Surface water enters a pond skimmer over this loose ring, which must follow the water level inside the tub unpowered and pass 2,500 l/h about 11 mm deep. With z = 0 at the tub's ledge, the bore is 76.4 mm in radius and widens by 0.6° upward; six ribs, 2 mm thick, stand in to 74.1 mm radius from z = 36 to 78, placed 22° either side of three spokes at 120°, and their lower ends must stop the ring's rise yet let it be lifted out by hand. The pond stands at z = 82 at work and 90 at rest, and the basket inside reaches 69.5 mm radius at z = 44, with a central post to z = 71, when the ring is at its lowest; make 20,000 a year for sun, algae and grit.

It has to float, so it is polypropylene, lighter than water, and shaped as an upturned channel. The 13 mm deep hem under the crest traps 27 cm³ of air, worth 0.26 N. Twelve cells stop the air running to the higher side and tipping the ring.

The ring is 58 mm high. At work its foot rides 13 mm above the ledge, which puts the crest at z = 71, 11 mm under the pond. At its lowest, the hem still clears the basket's rim by 1 mm.

Grit would jam a long close fit. Only a 2 mm flange at the foot runs in the bore, with 0.6 mm a side, and the skirt has 0.7 mm to the ribs. Under the ribs the flange stops after 34 mm of travel. Six 4 mm notches in it pass the ribs once the ring is turned by 60°.

Injection moulding forms the channel and cells without slides.

The part in CadQuery (millimetres):

```python
"""Weir ring. Here z = 0 is the ring's foot, which rides 13 above the tub's ledge at work."""

import math
import cadquery as cq

DRAFT = 1
FINE_DRAFT = 0.6  # sliding faces, ribs and cores


def lean(depth, angle=DRAFT):
    """How far a drafted face moves in over that depth."""
    return depth * math.tan(math.radians(angle))


FLOAT_ANGLES = (90, 210, 330)
BORE_R = 76.4
GUIDE_ANGLE = 22
WEIR_R, WEIR_THROAT_R, WEIR_FUNNEL, CREST_W = 73.4, 62, 5, 4
WEIR_H, WEIR_HEM, WEIR_WALL = 58, 13, 2  # the hem traps 27 cm3 of air, for 0.26 N of lift; the plastic's own buoyancy makes it 0.32 N
CELLS, CELL_WEB = 12, 1.2  # the air can't run to the higher side
FLANGE_GAP, FLANGE_T = 0.6, 2  # a side at the ledge; the bore's draft makes it 0.75 at work and 0.95 at the top
NOTCH_W, WEIR_TWIST = 4, 60  # turned so far, the notches in its flange pass the guide ribs, and it lifts out
GUIDE_ANGLES = [angle + side * GUIDE_ANGLE for angle in FLOAT_ANGLES for side in (1, -1)]


def outline(*corners):
    """A closed sketch through its corners; a third number rounds that corner."""
    points = [corner[:2] for corner in corners]
    sketch = cq.Sketch().polygon(points + points[:1])
    for a, b, *radius in corners:
        if radius:
            sketch = sketch.reset().vertices(cq.selectors.NearestToPointSelector((a, b, 0))).fillet(radius[0])
    return sketch.reset()


def rib(root, *corners, thickness):
    """An upright rib on the XZ plane through its corners, drafted away from the height of its root."""
    (x0, x1), (z0, z1) = [(min(values), max(values)) for values in zip(*corners)]
    end = z0 + z1 - root
    wide = thickness / 2
    narrow = wide - lean(abs(end - root), FINE_DRAFT)
    drafted = (
        cq.Workplane("YZ")
        .workplane(offset=x0 - 1)
        .polyline([(-wide, root), (wide, root), (narrow, end), (-narrow, end)])
        .close()
        .extrude(x1 - x0 + 2)
    )
    return cq.Workplane("XZ").placeSketch(outline(*corners)).extrude(thickness, both=True).intersect(drafted)


def weir_corners(inset):
    """Skirt, crest, funnel and hem, from the skirt's foot inward."""
    top_r, throat, hem = WEIR_R - lean(WEIR_H, FINE_DRAFT), WEIR_THROAT_R, WEIR_H - WEIR_HEM
    return [(WEIR_R - inset * 0.75, 0), (top_r - inset, WEIR_H - inset, 2.6 - inset), (top_r - CREST_W + inset / 4, WEIR_H - inset, 4 - inset),
            (throat + inset, WEIR_H - WEIR_FUNNEL - inset * 0.6, 4 - inset), (throat + inset - lean(WEIR_HEM), hem)]


def make_weir_ring():
    """An upturned channel: the air under its crest lifts it, and a falling level in the tub lets it sink."""
    # its narrow edge is all that runs in the bore; with the guide ribs it makes a bayonet
    flange = cq.Workplane("XY").circle(BORE_R - FLANGE_GAP).circle(WEIR_R - WEIR_WALL / 2).extrude(FLANGE_T)
    notch = (
        cq.Workplane("XY")
        .box(2 * NOTCH_W, NOTCH_W, FLANGE_T, centered=(False, True, False))
        .translate((WEIR_R + 0.1, 0, 0))
    )
    for angle in GUIDE_ANGLES:
        flange = flange.cut(notch.rotate((0, 0, 0), (0, 0, 1), angle - WEIR_TWIST))

    channel = weir_corners(WEIR_WALL / 2)[1:]
    web = rib(WEIR_H - WEIR_WALL / 2, (channel[0][0], WEIR_H - WEIR_HEM), *channel, thickness=CELL_WEB)

    ring = (
        cq.Workplane("XZ")
        .placeSketch(outline(*weir_corners(0), *weir_corners(WEIR_WALL)[::-1]))
        .revolve(360, (0, 0, 0), (0, 1, 0))
        .union(flange)
    )
    for i in range(CELLS):
        ring = ring.union(web.rotate((0, 0, 0), (0, 0, 1), i * 360 / CELLS))
    return ring


result = make_weir_ring()
```
